Please design the servo's output shaft with its gear. Heights are in mm from its underside.

- Lower bearing: outer ring 11×3, at 0–3, inside the gear.
- Upper bearing: bore 6, at 7.8–10.3. End play 0.15.
- Drive: a 10-tooth pinion, module 0.5, 20°, shifted +0.4 and thinned 0.01, 10.5 away, at 1.5–5.5. Ratio 3.2:1, backlash 0.02.
- Above 5.5, a wheel on the pinion's axis comes within 3.86 of yours.
- Sensor: a 3 mm plastic shaft, flatted to 2 mm from height 3 to 5.4. At mid-travel its flat faces the pinion. It must follow without play and fit one way only.
- Stops at ±100°: two case lands, 2.4 off the axis toward the pinion, from 5 mm out to each side, at 5.5–7.95.
- Horn: 25-tooth spline, 5.96 across, ending at 14.3, with an M3 screw.

It carries 1.53 N·m and 76 N sideways. We build 5,000 a year.

Spline, stop lug and sensor slot would each need an operation of their own, so at 5,000 a year I mould the piece in 16MnCr5 by metal injection. Moulded gear teeth would scatter by about the whole 0.02 mm of backlash, so the 32 teeth are hobbed. It is then case-hardened, ground on both bearing seats and nickel-plated.

The 13.6 mm hub leaves 1.3 mm of steel round the lower bearing. Above the teeth a 7 mm collar passes the neighbouring wheel by 0.36 mm and ends at 7.65, which gives the end play.

The slot is 1.94 mm wide, so it squeezes the 2 mm blade, and lies 0.5 mm off the axis, so the shaft enters one way only. The lug's flanks are angled to lie flat on the lands at 100°.

The M3 hole stops 1.2 mm above the slot. At its countersunk mouth, the weakest section, 1.53 N·m gives about 70 MPa of shear.

The model, in CadQuery:

```python
"""Output gear, built from its underside at z = 0, with the pinion toward +y.

SPLINE_TOP and the constants ending in _Z count from the servo's bottom cover, 16.2 below that underside.
"""

from math import acos, cos, pi, radians, sin, tan
import cadquery as cq

OUTPUT_WHEEL = (0.5, 32, -0.4, 0.01)  # module, count, shift, backlash
OUTPUT_WHEEL_Z, OUTPUT_WHEEL_W = 17.7, 3.7
LIGHT_PRESS = 0.01
LEAD_IN = 0.3
END_PLAY = 0.15  # of this gear, under the upper bearing
SPLINE_TEETH, SPLINE_D, SPLINE_ROOT_D, SPLINE_LAND = 25, 5.96, 5.3, 0.14  # 25T servo horn spline
SPLINE_TOP, SPLINE_CHAMFER = 30.5, 0.3
SPLINE_TAPER = 0.06  # draft, on the diameter
HORN_D, HORN_PITCH, HORN_SINK = 3, 0.5, 3.6  # M3 horn screw
HORN_TAP, HORN_DRILL = 5.5, 6.6
UPPER_BEARING, LOWER_BEARING = (6, 10, 2.5), (5, 11, 3)  # MR106 and open 685: bore, outside, width
UPPER_BEARING_Z, LOWER_BEARING_Z = 24, 16.2
LOWER_SEAT_D = LOWER_BEARING[1] - LIGHT_PRESS
JOURNAL_D = UPPER_BEARING[0] - 0.01
HUB_D, COLLAR_D, RELIEF_D, RELIEF_H = 13.6, 7, 9.6, 0.3
KEY_L, KEY_DEPTH, KEY_GRIP = 4.6, 2.4, 0.06  # this slot lies off the axis: the potentiometer's plastic D-shaft enters one way only, and is squeezed so that it has no play
STOP_R, STOP_H, STOP_OFF, STOP_CORNER_R = 6.9, 2.2, 2.4, 0.3  # lug on the output wheel: reach, height, and its flanks' distance from the axis
STOP_ANGLE = 100
POT_SHAFT_D = 3
POT_BLADE = 2

STOP_FLANK = [((STOP_OFF + r * cos(radians(STOP_ANGLE))) / sin(radians(STOP_ANGLE)), -r) for r in (STOP_R, STOP_OFF)]
STOP_LUG = [*STOP_FLANK, *((-x, y) for x, y in reversed(STOP_FLANK))]

OUTPUT_L = SPLINE_TOP - LOWER_BEARING_Z
TEETH_FROM = OUTPUT_WHEEL_Z - LOWER_BEARING_Z
TEETH_TO = TEETH_FROM + OUTPUT_WHEEL_W
JOURNAL_FROM = UPPER_BEARING_Z - END_PLAY - LOWER_BEARING_Z
JOURNAL_TO = JOURNAL_FROM + END_PLAY + UPPER_BEARING[2]
KEY_FROM = LOWER_BEARING[2] + RELIEF_H
KEY_W, KEY_Y = POT_BLADE - KEY_GRIP, (POT_BLADE - POT_SHAFT_D) / 2


def polar(r, angle):
    return r * cos(angle), r * sin(angle)


def at(z):
    return cq.Workplane("XY", origin=(0, 0, z))


def toothed(plane, module, count, shift, backlash, angle=20):
    """The outline of a spur gear, with a tooth on +x."""
    angle = radians(angle)
    pitch_d, pitch = module * count, 2 * pi / count
    tip = module * (count + 2 + 2 * shift) / 2
    root = module * (count - 2.5 + 2 * shift) / 2
    base = pitch_d / 2 * cos(angle)
    thick = module * (pi / 2 + 2 * shift * tan(angle)) - backlash
    # one flank from the base circle to the tip, as (radius, angle from the tooth's middle)
    radii = [base + (tip - base) * (k / 4) ** 1.5 for k in range(5)]
    roll = lambda a: tan(a) - a
    side = [(r, thick / pitch_d + roll(angle) - roll(acos(base / r))) for r in radii]
    wide, narrow = side[0][1], side[-1][1]

    wire = plane.moveTo(*polar(root, -wide))
    for middle in (k * pitch for k in range(count)):
        wire = (
            wire.lineTo(*polar(base, middle - wide))
            .spline([polar(r, middle - a) for r, a in side[1:]], includeCurrent=True)
            .threePointArc(polar(tip, middle), polar(tip, middle + narrow))
            .spline([polar(r, middle + a) for r, a in reversed(side[:-1])], includeCurrent=True)
            .lineTo(*polar(root, middle + wide))
            .threePointArc(polar(root, middle + pitch / 2), polar(root, middle + pitch - wide))
        )
    return wire.close()


def turned(*points):
    """A half section (radius, z) revolved about z."""
    return cq.Workplane("XZ").polyline(points).close().revolve(360, (0, 0, 0), (0, 1, 0))


def drill_point(d):
    return d / 2 / tan(radians(59))


def spline():
    """The horn's serration, from the journal up."""
    pitch, land = 2 * pi / SPLINE_TEETH, SPLINE_LAND / SPLINE_D
    tooth = ((SPLINE_ROOT_D, land - pitch / 2), (SPLINE_D, -land), (SPLINE_D, land), (SPLINE_ROOT_D, pitch / 2 - land))

    def section(shrunk):
        return [polar(d / 2 * shrunk, k * pitch + a) for k in range(SPLINE_TEETH) for d, a in tooth]

    return (
        at(JOURNAL_TO)
        .polyline(section(1))
        .close()
        .workplane(offset=OUTPUT_L - JOURNAL_TO)
        .polyline(section(1 - SPLINE_TAPER / SPLINE_D))
        .close()
        .loft(ruled=True)
    )


# spline, chamfered at its end
bevel = turned((SPLINE_D / 2 - SPLINE_CHAMFER, OUTPUT_L), (SPLINE_D, OUTPUT_L - SPLINE_CHAMFER - SPLINE_D / 2), (SPLINE_D, OUTPUT_L))
gear = spline().cut(bevel)

# hub, collar, journal and stop lug
for d, z0, z1 in ((HUB_D, 0, TEETH_TO), (COLLAR_D, TEETH_TO, JOURNAL_FROM), (JOURNAL_D, JOURNAL_FROM, JOURNAL_TO)):
    gear = gear.union(at(z0).circle(d / 2).extrude(z1 - z0))
lug = at(TEETH_TO).polyline(STOP_LUG).close().extrude(STOP_H).edges("|Z").edges("<Y").fillet(STOP_CORNER_R)
gear = gear.union(lug)

# seat of the lower bearing and slot for the potentiometer, each with its lead-in
gear = (
    gear.cut(at(0).circle(LOWER_SEAT_D / 2).extrude(LOWER_BEARING[2]))
    .cut(at(0).circle(RELIEF_D / 2).extrude(KEY_FROM))
    .faces("<Z")
    .edges(cq.selectors.RadiusNthSelector(0))
    .chamfer(LEAD_IN)
)
gear = (
    gear.cut(at(KEY_FROM).center(0, KEY_Y).slot2D(KEY_L, KEY_W).extrude(KEY_DEPTH))
    .edges(cq.selectors.BoxSelector((-KEY_L, -KEY_L, KEY_FROM - 0.1), (KEY_L, KEY_L, KEY_FROM + 0.1), boundingbox=True))
    .chamfer(LEAD_IN)
)

# teeth
gear = gear.union(toothed(at(TEETH_FROM), *OUTPUT_WHEEL).moveTo(0, 0).circle(HUB_D / 2).extrude(OUTPUT_WHEEL_W))

# tapped hole for the horn screw
r, core, tap, drill = HORN_D / 2, (HORN_D - HORN_PITCH) / 2, OUTPUT_L - HORN_TAP, OUTPUT_L - HORN_DRILL
mouth = ((0, OUTPUT_L), (HORN_SINK / 2, OUTPUT_L), (r, OUTPUT_L - HORN_SINK / 2 + r))
gear = gear.cut(turned(*mouth, (r, tap), (core, tap), (core, drill), (0, drill - drill_point(2 * core))))

result = gear
```
